- Needed: 200 a year, for the hand-guided wrist of a lifting arm.
- Job: join the wrist's upright shaft to a brake disc and the drop tube's flange, which hang below it. Datum: the part's upper face, 3 mm under the fixed housing.
- Shaft: 37.9 mm neck, ending 25 mm below the datum; its 46 mm collar offers a stop face 6 mm below the datum.
- Disc: 9 mm thick, 70.3 mm bore, lying 13 mm below the datum. Under it, the tube's flange has a recess 70 mm wide and 4 mm deep.
- Six M10 screws come up from below on a 114 mm circle, at 30 degrees and every 60 from there. An 8 mm pin sits at 0 degrees on that circle, and stands 7.5 mm above the disc.
- A straight driver for 8 mm hexagon sockets must pass at 180 degrees on the circle, to reach screws above.
- A stop on the disc begins 72 mm from the axis.
- Loads, with the weight of the disc, tube and handle: 1.4 kN hanging, 240 N·m of bending, 316 N·m of braking.

The flange has to hang the load from the shaft and centre two parts below it. A 69.9 mm spigot, 12 mm long, passes through the 9 mm disc and 3 mm into the tube flange's recess, so one turned diameter centres both.

It is a ring cut from S355 plate and turned on both sides, 140 mm across, which stays inside the stop. The 13 mm rim is tapped for the six M10 screws. The worst one carries about 240 / (1.5 × 0.114) + 1,400 / 6 = 1.6 kN.

The 38 mm bore opens into a 6 mm bevel at each end, so the shaft is welded from both sides. Between the bevels a small face stops on the shaft's collar. Welding tilts the flange, so its faces are skimmed square afterwards.

A blind hole 8 mm deep takes the pin, and a 12 mm hole lets the driver through.

CAD program (FreeCAD, mm):

```python
"""Wrist spindle flange, drawn upside down: z = 0 is its upper face, and Z points down."""

import math
import FreeCAD as App
import Part
from FreeCAD import Vector

PILOT_PLAY = 0.1
SPRING_PIN_D, SPRING_PIN_HOLE, DRILL_POINT = 8, 8, 0.3  # ISO 8752 pins clock the flanges and discs; a blind hole's depth, and its point as a share of the diameter
EDGE = 1  # chamfer


def polar(radius, angles):
    return [(radius * math.cos(math.radians(a)), radius * math.sin(math.radians(a))) for a in angles]


def circle_of(count, diameter, start=0):
    return polar(diameter / 2, [start + 360 * k / count for k in range(count)])


A4_SEAL_D, A4_NECK, A4_BEVEL = 42, 38, 6
COLLAR_RISE, NECK_LEAD = 2, 0.5  # the collar that a spindle's flange stops on, over the seal land; the flange's lead-in
DISC_T = 9
SHORT_SPIGOT = 3
WRIST_D, WRIST_T, WRIST_PILOT, WRIST_PCD = 140, 13, 70, 114
WRIST_SCREWS = circle_of(6, WRIST_PCD, 30)
WRIST_PIN, ACCESS_HOLE, ACCESS_D = (WRIST_PCD / 2, 0), (-WRIST_PCD / 2, 0), 12  # the hole is turned under each of the screws above, and passes their driver


def lathe_part(*points):
    line = [Vector(r, 0, z) for r, z in points]
    section = Part.Face(Part.makePolygon(line + line[:1]))
    return section.revolve(Vector(0, 0, 0), Vector(0, 0, 1), 360)


def blind_hole(d, depth):
    """What a drill takes out below z = 0."""
    return lathe_part((0, 0), (d / 2, 0), (d / 2, -depth), (0, -depth - DRILL_POINT * d))


def weld_bore(seat):
    """A spindle flange's bore: a bevel for the weld at each end, and between them the face that stops on the spindle's collar."""
    collar, neck, bevel = A4_SEAL_D / 2 + COLLAR_RISE, A4_NECK / 2, A4_BEVEL
    return [(collar + bevel, 0), (collar, bevel), (neck + NECK_LEAD, bevel), (neck, bevel + NECK_LEAD), (neck, seat - bevel), (neck + bevel, seat)]


rim = WRIST_D / 2
pilot = (WRIST_PILOT - PILOT_PLAY) / 2
height = WRIST_T + DISC_T + SHORT_SPIGOT
outside = [
    (rim - EDGE, 0), (rim, EDGE), (rim, WRIST_T - EDGE), (rim - EDGE, WRIST_T),
    (pilot, WRIST_T), (pilot, height - EDGE), (pilot - EDGE, height),
]
flange = lathe_part(*outside, *weld_bore(height)[::-1])

holes = [Part.makeCylinder(10 / 2, WRIST_T + 2, Vector(x, y, -1)) for x, y in WRIST_SCREWS]
holes.append(Part.makeCylinder(ACCESS_D / 2, WRIST_T + 2, Vector(*ACCESS_HOLE, -1)))
holes.append(blind_hole(SPRING_PIN_D, SPRING_PIN_HOLE).translated(Vector(*WRIST_PIN, WRIST_T)))

result = flange.cut(holes)
Part.show(result)
```
